- A pair of these carries a rope roller on the neck of a transporter, so that the winch can pull loads along the bed.
- Datum: the roller's axis.
- Roller: 70 mm across, on a 52 mm long steel sleeve that is clamped between the pair by an M10 bolt.
- Support: the flat face of a cross tube, 38 mm from the axis. The flat runs from 9 mm below the axis to 59 mm above it.
- The rope wraps round the roller's lower side, away from the tube.
- Force: 9 kN on the roller, pressing it toward the tube.
- Rain, grit and a dirty rope.
- 100 pieces a year.

The rope presses the roller toward its tube, so these pieces work mainly in compression. Each takes 4.5 kN. At 6 mm thick the M10 bolt bears on it with 4,500 / (10 x 6) = 75 N/mm², which is light for S355.

The flat of the tube lies mostly above the axis, so the lug is lopsided. Its root covers all 68 mm of the flat, for the longest weld, and it narrows to 36 mm at its tip, before the corners are rounded.

With its corners rounded to 15 mm, the free end stops 18 mm past the axis and 18 mm below it. That is well inside the roller's 35 mm radius, so the rope can't touch it. The hole is 10.5 mm.

Flat and simple, it is laser-cut, welded to the tube and powder coated with the frame.

The part in build123d (millimetres):

```python
"""Roller lug."""

from build123d import *

LUG = 6
TUBE_R = 6
STEP_TUBE = (40, 80, 3)
ROLLER_AHEAD = 58
ROLLER_DOWN = 25

root, half = STEP_TUBE[0] / 2 - ROLLER_AHEAD, STEP_TUBE[1] / 2 - TUBE_R
with BuildPart() as lug:
    with BuildSketch() as outline:
        Polygon((root, ROLLER_DOWN - half), (18, -22), (18, 14), (root, ROLLER_DOWN + half), align=None)
        fillet(outline.vertices().group_by(Axis.X)[-1], 15)
        Circle(5.25, mode=Mode.SUBTRACT)
    extrude(amount=LUG)

result = lug.part
```
